We need the stationary contact for a 63 A breaker pole that must break 4.5 kA. Use x up from the pole's mid-height, y out from its back, z from its mid-plane.

Current arrives through a 3.2 mm wire ending on a face at x -9, y 30.4, z 5.5. It leaves through a silver tablet, 4 mm along y, 5 mm along z and 1 mm thick, with its front at x 3 and centre at y 32.1. The moving contact presses there towards lower x with 11 N and carries the current away towards higher y. The arc must run to splitter plates at x -15 to -3, y 8.7 to 27.5.

Case ribs at x -3.4 to 0.45, y 31.7 to 33.5 can give support. Side walls are at z ±7.6. Stay clear of a magnet frame (x below -5.6, y above 33.5) and its tube (x below -4.6, y above 35.8). Dry cabinet, 200,000 a year.

The arc has to leave the silver quickly, so I let the current path itself push it. Copper strip, 14.4 x 1.5 mm, is stamped and bent into a hairpin. Current climbs the rear leg and comes down the front one to the tablet, opposite in direction to the current in the moving contact. The field between them drives the arc towards lower y.

Below the tablet the strip turns back by 50° as a horn and ends 1 mm in front of the splitter plates.

The front leg has 4.1 mm of flat for the 4 mm tablet. The legs stand 3.95 mm apart, so the 3.85 mm case ribs fit between them and back up the 11 N contact force.

The width covers the wire's joint, which reaches z 7.1, and leaves 0.4 mm to each wall. It gives 63 A / 21.6 mm² = 2.9 A/mm². Bends of 1.2 mm inside radius round off the rear corner enough to pass the magnet's tube by about 0.2 mm.

The model, in OpenSCAD:

```openscad
// Fixed contact.

$fn = 96;

STRAP_TOP = 30.4;
PAD_W = 14.4;
TIP = [4, 5, 1];
TIP_FACE = 3;
FIXED_T = 1.5;
FIXED_U = TIP_FACE - TIP[2] - FIXED_T / 2;
FIXED_V = STRAP_TOP - FIXED_T / 2;
LOOP_U = -4.2;
LOOP_V = 36.1;
FIXED_PATH = [
    [-12.2, FIXED_V], [LOOP_U, FIXED_V], [LOOP_U, LOOP_V],
    [FIXED_U, LOOP_V], [FIXED_U, 29.1], [-1.5, 26.8]
];

function unit(v) = v / norm(v);
function left(h) = [-sin(h), cos(h)];
function heading(a, b) = atan2(b[1] - a[1], b[0] - a[0]);

// Arc round corner i of the path, d to the left of a centre line of radius r
function bend(path, i, r, d) =
    let (
        a = unit(path[i] - path[i - 1]),
        b = unit(path[i + 1] - path[i]),
        s = sign(cross(a, b)),
        turn = acos(a * b),
        centre = path[i] + unit(b - a) * r / cos(turn / 2),
        start = heading(path[i - 1], path[i]),
        steps = ceil($fn / 4)
    )
    [for (k = [0 : steps])
        centre - s * (r - s * d) * left(start + s * turn * k / steps)];

// One side of the strip, from the first end of the path to the last
function side(path, r, d) =
    let (n = len(path) - 1)
    concat(
        [path[0] + d * left(heading(path[0], path[1]))],
        [for (i = [1 : n - 1]) each bend(path, i, r, d)],
        [path[n] + d * left(heading(path[n - 1], path[n]))]
    );

function reverse(v) = [for (i = [len(v) - 1 : -1 : 0]) v[i]];

module sheet(path, t, r, width) {
    linear_extrude(height = width, center = true)
        polygon(concat(
            side(path, r + t / 2, -t / 2),
            reverse(side(path, r + t / 2, t / 2))
        ));
}

sheet(FIXED_PATH, t = FIXED_T, r = 0.8 * FIXED_T, width = PAD_W);
```
